Each suction cup on a glass lifter hangs on a steel stem that slides through the end of its arm, so that the cup can settle on uneven glass. We need the bearing for that stem.

Take the arm's face towards the glass as zero. The arm is a 40 × 40 mm tube with 25 mm holes through both walls. The stem is 19.9 mm in diameter. Round it lies a spring, 40 mm outside and 33 mm inside. It pushes the cup away from the arm and should hold your part in place. The cup's end cap stands at 44 mm and comes 10 mm closer when pressed, rocking by 6°. On the arm's far side a washer on the stem stops against the arm.

Side load is 1.5 kN, at the cup's joint 54 mm out. No greasing, wet sites. 480 a year.

The side load acts well outside the arm and tries to jam the stem, so the guide should be as long as the room allows. It fills the arm and adds a nose towards the cup, 70.5 mm in all against 40 for the arm alone.

The nose ends at 31 mm. The cap comes down to 34 mm, so 3 mm remain for its rocking. At 31 mm outside, the nose also centres the spring.

A flange of 42 mm, 3 mm thick, sits on the arm under the spring, which holds the guide down without screws. The body is 24.95 mm, an easy fit in the arm's holes. It stops 0.5 mm short of the far face, so the washer meets the arm and not the guide.

Phosphor bronze runs on steel with little grease and does not rust. It is turned from cored bar, with seat and 20 mm bore in one chucking to keep them in line.

The part in CadQuery (millimetres):

```python
"""Stem guide. Passes through the arm; the spring keeps its flange down on the arm's face, at z = 0."""

import cadquery as cq

ARM = 40
STEM_D = 20
GUIDE_D, GUIDE_PLAY, GUIDE_FLANGE, GUIDE_NOSE = 25, 0.05, 3, 28
SPRING_D = 40


def spun(*corners):
    """Revolves a profile (radius, z) about z."""
    return cq.Workplane("XZ").polyline(corners).close().revolve(360, (0, 0), (0, 1))


bore, body, flange, tail, nose = STEM_D / 2, (GUIDE_D - GUIDE_PLAY) / 2, SPRING_D / 2 + 1, 0.5 - ARM, GUIDE_FLANGE + GUIDE_NOSE

result = spun((bore, tail), (body - 0.5, tail), (body, tail + 0.5), (body, 0), (flange, 0), (flange, GUIDE_FLANGE), (body + 3, GUIDE_FLANGE), (body + 3, nose - 1), (body + 2, nose),
              (bore + 0.5, nose), (bore, nose - 0.5))
```
